The housing holds an electric cylinder's screw bearings and centres the barrel. Datum: the motor plate's top, z toward the rod.

- Motor plate: 56 mm bore, 5 mm deep. Under it the motor's 70 mm pilot reaches up to z = -6.
- Barrel plate: 67.4 mm recess from z = 0.3 to 5, then a 64 mm bore. Housing clamped there, with the plates kept 0.3 mm apart.
- Barrel: 64 mm bore from z = 16.3 to 95.3.
- Coupling: 40 mm across, 41.2 mm over the swing of its two clamp screws' heads, z = 8.3 to 56.3. The upper screw, M5, at z = 47.8 and 14.5 mm off the axis, is tightened from the side before the barrel goes on.
- Two bearings, 35 mm outside, fill z = 64.3 to 86.3. The screw's locknut lies under them, from z = 57.3, and is tightened from below with a socket 28.6 mm across. An M40 x 1.5 ring, 8 mm thick, closes them in.
- Buffer: ring 47 x 57 x 30 mm, far end at z = 108.3; needs room to bulge.
- Piston: comes down to z = 95.3.
- Load: 8 kN both ways; buffer 22 kN.
- 360 a year.

The screw must run true to the barrel, so the bearing seat and the 63.9 mm barrel pilot are turned in one chucking. 6061-T6 is light and strong enough for the thrust.

A 5 mm collar fills the recess and stands 0.3 mm proud, so the plates clamp it. Below it a 55.95 mm pilot enters the motor plate and ends at z = -5.7 mm, 0.3 mm short of the motor. The 44 mm bore clears the coupling's hubs by 2 mm and its screw heads by 1.4 mm, and a 10 mm side hole reaches the upper clamp screw.

Thrust toward the motor lands on an internal lip, which bears on about 104 mm² between the chamfers: 77 MPa at 8 kN. The other way it passes through the threaded neck, whose relief leaves 308 mm², or 26 MPa.

The buffer is stretched onto a 48 mm seat. Above that the neck narrows to 45 mm, so the rubber can bulge inward. The housing ends at z = 94.3 mm, 1 mm short of the piston.

The part in FreeCAD (millimetres):

```python
"""Bearing housing. The brief's datum, the motor plate's top, lies at z = 181.7 here."""

import math
import FreeCAD as App
import Part
from FreeCAD import Vector

EDGE = 0.5
PILOT_PLAY = 0.05
BEARING_FIT = 0.01  # the bearing seat is M6
RELIEF = 3
BARREL_PLATE_AT = 182
COLLAR_PROUD = 0.3  # the two plates stand this far apart, more than their tolerances, so that they clamp the housing's collar
BARREL_BORE = 63
REGISTER_D = 64
BORE_PLAY = 0.1
ROD_D = 45
HOUSING_PILOT, HOUSING_PILOT_L, HOUSING_COLLAR, HOUSING_COLLAR_T, HOUSING_ROOM = 56, 6, 67, 5, 44
SCREW_BEARING, SCREW_SEAT, SEAT_BORE = (15, 35, 11), 246, 31  # 7202 B
RING_D = 40
RING_T = 8
HUB_L = 17
JAW_L = 14
HUB_AT = 190
CLAMP_AT = 14.5
ACCESS_D = 10
NUT_AT = 293
BUFFER, BUFFER_SEAT = (47, 57, 30), (48, 3)  # polyurethane, 95 Shore A, 1.7 kN a mm, stretched 2 % onto its seat
OVERRUN = 3


def stepped(z, *steps, inside=False):
    """A turned contour (radius, z) from z upward. A step is (diameter, z of its end[, chamfer]); edges that stand out are chamfered."""
    way, points = (-1 if inside else 1), []
    for k, (d, end, *own) in enumerate(steps):
        before, after = (way * (d - steps[j][0]) / 2 if 0 <= j < len(steps) else math.inf for j in (k - 1, k + 1))
        first, last = (max(0, min(own[0] if own else EDGE, rise)) for rise in (before, after))
        points += [(d / 2 - way * first, z), (d / 2, z + first), (d / 2, end - last), (d / 2 - way * last, end)]
        z = end
    return [p for k, p in enumerate(points) if k == 0 or math.dist(p, points[k - 1]) > 1e-6]


def half_section(outside, inside):
    points = [Vector(r, 0, z) for r, z in inside[::-1] + outside]
    return Part.Face(Part.makePolygon(points + points[:1]))


def groove(d, z0, z1, depth):
    """The section of a groove with its floor at diameter d; depth is negative in a bore."""
    return half_section([(max(d / 2, d / 2 + depth), z) for z in (z0, z1)], [(min(d / 2, d / 2 + depth), z) for z in (z0, z1)])


def turned(section):
    return section.revolve(Vector(0, 0, 0), Vector(0, 0, 1), 360)


COLLAR_AT = BARREL_PLATE_AT - COLLAR_PROUD
SCREW_END = HUB_AT + HUB_L + JAW_L
SCREW_SHOULDER = SCREW_SEAT + 2 * SCREW_BEARING[2]
HOUSING_TOP = SCREW_SHOULDER + RING_T
BUFFER_AT = NUT_AT - OVERRUN - BUFFER[2]
HOUSING_AT = BARREL_PLATE_AT - HOUSING_PILOT_L
HOUSING_RELIEF = (RING_D + 0.4, SCREW_SHOULDER - 1, SCREW_SHOULDER - 1 + RELIEF)
HOUSING_OUT = stepped(
    HOUSING_AT, (HOUSING_PILOT - PILOT_PLAY, COLLAR_AT), (HOUSING_COLLAR, COLLAR_AT + HOUSING_COLLAR_T), (REGISTER_D - BORE_PLAY, BUFFER_AT, 1),
    (BUFFER_SEAT[0], BUFFER_AT + BUFFER_SEAT[1]), (ROD_D, HOUSING_TOP))  # the neck leaves the buffer room to bulge
HOUSING_IN = stepped(HOUSING_AT, (HOUSING_ROOM, SCREW_SEAT - 6), (SEAT_BORE, SCREW_SEAT), (SCREW_BEARING[1] - BEARING_FIT, HOUSING_RELIEF[1]), (RING_D, HOUSING_TOP), inside=True)
HOUSING_ACCESS = Vector(CLAMP_AT, 0, SCREW_END + HUB_L / 2)

part = turned(half_section(HOUSING_OUT, HOUSING_IN))
part = part.cut(turned(groove(*HOUSING_RELIEF, -1)))
part = part.cut(Part.makeCylinder(ACCESS_D / 2, BARREL_BORE, HOUSING_ACCESS, Vector(0, 1, 0)))  # for the coupling's clamp screw

result = part.removeSplitter()
Part.show(result)
```
